Inside a bench filling machine, a power supply and a motor driver have to stand clear of the floor, so that wires and any stray liquid can pass beneath.

- Floor: four tapped M3 bosses, 8 mm high, at x ±55, y ±72 mm from the centre of the space. Their screws go in from above with both units already in place.
- Supply: 97 × 129 mm, 0.34 kg, with two M3 threads in its base at x ±16.5, y 13.5 mm from its own centre.
- Driver: 75.5 × 118 mm, 0.28 kg, with M4 slots 112 mm apart along its length.
- Space: 220 × 175 mm.
- The machine is at its weight limit, and both units give off heat.
- Yearly need: 300.

Both units side by side take 97 + 75.5 = 172.5 mm of width. A plate of 190 × 156 mm holds them with almost 14 mm between for wires.

The depth follows from the floor screws. The supply ends 64.5 mm from the centre line and the screws sit at 72 mm, so their heads stay clear of it and a screwdriver reaches them from above. That leaves 6 mm from screw to edge.

The plate is 1.5 mm aluminium 5052, laser cut and left flat. It weighs about 0.12 kg, where steel would weigh 0.35 kg, and it spreads the heat. The load is only 0.62 kg on four bosses, so it needs no folded edges. Holes are 3.6 mm for M3 and 4.5 mm for M4, and the corners have 8 mm radius.

CAD program (OpenSCAD, mm):

```openscad
// Shelf.

$fn = 96;

eps = 0.01;

driver_pitch = 112;
shelf_size = [190, 156];
shelf_pitch = [110, 144];
shelf_t = 1.5;
supply_x = -45;
driver_x = 55;
corner_r = 8;

shelf_hole_d = 3.6;
supply_hole_d = 3.6;
driver_hole_d = 4.5;

supply_holes = [for (x = [-16.5, 16.5]) [x, 13.5]];

shelf_screws = [for (x = [-1, 1], y = [-1, 1]) [x * shelf_pitch[0] / 2, y * shelf_pitch[1] / 2]];
supply_screws = [for (p = supply_holes) [supply_x + p[0], p[1]]];
driver_screws = [for (y = [-driver_pitch / 2, driver_pitch / 2]) [driver_x, y]];

module plate() {
    linear_extrude(height = shelf_t)
        offset(r = corner_r)
            square([shelf_size[0] - 2 * corner_r, shelf_size[1] - 2 * corner_r], center = true);
}

module holes(points, d) {
    for (p = points)
        translate([p[0], p[1], -eps])
            cylinder(d = d, h = shelf_t + 2 * eps);
}

difference() {
    plate();
    holes(shelf_screws, shelf_hole_d);
    holes(supply_screws, supply_hole_d);
    holes(driver_screws, driver_hole_d);
}
```
